Mains switch, fuse and foot-switch socket of a printing machine sit together on the side of its cast column. This part carries them and closes the opening behind.

Datum: centre of the opening, seen from outside; x to the right, y up.
- Opening: 152 x 92 mm with 10 mm corners. M4 threads at x ±90, y ±52.
- Above it a 34 mm collar is centred at x -81, y 89.
- Three units with M16 x 1 necks. Heads are up to 21 mm across, ring nuts behind are 21 mm, and the longest reaches 30 mm inwards. All must be easy to grip.
- 230 V wiring behind: the part needs its own M4 earth stud, reached from the column's inside.
- Indoors, with ink and thinner about.
- 300 a year.

With mains behind it, the panel should be metal that can be earthed. DC01 sheet, 1.52 mm thick, laser-cut and powder-coated, does this without a fold, since the casting backs its whole rim.

The outline is 196 x 132 mm. That covers the opening by 22 mm at the ends and 20 mm above and below, leaves room round the four screws, and stays 6 mm under the collar.

The three 16.3 mm holes lie almost in a row, at x -58, -4 and 40. The nearest two are 44 mm apart, so at least 23 mm stays free between heads for fingers. All the ring nuts fall inside the opening.

The earth stud has a 4.5 mm hole at x 62, y 32, also within the opening. The powder coat is masked round it so that the washer bites on bare steel.

CAD program (OpenSCAD, mm):

```openscad
// Power panel.

$fn = 96;

THIN = 1.52;
PANEL_W = 196;
PANEL_H = 132;
CORNER_R = 2;
PANEL_SCREWS = [for (u = [-90, 90], v = [-52, 52]) [u, v]];
CLEAR_4 = 4.5;
DEVICE_D = 16.3;

SWITCH_AT = [-58, 2];
SOCKET_AT = [-4, 0];
FUSE_AT = [40, 6];
BOND_AT = [62, 32];  // earth stud

module holes(points, d) {
    for (p = points)
        translate(p) circle(d = d);
}

module panel_profile() {
    difference() {
        offset(r = CORNER_R)
            square([PANEL_W - 2 * CORNER_R, PANEL_H - 2 * CORNER_R], center = true);
        holes(concat(PANEL_SCREWS, [BOND_AT]), CLEAR_4);
        holes([SWITCH_AT, SOCKET_AT, FUSE_AT], DEVICE_D);
    }
}

rotate([90, 0, 90])
    linear_extrude(height = THIN)
        panel_profile();
```
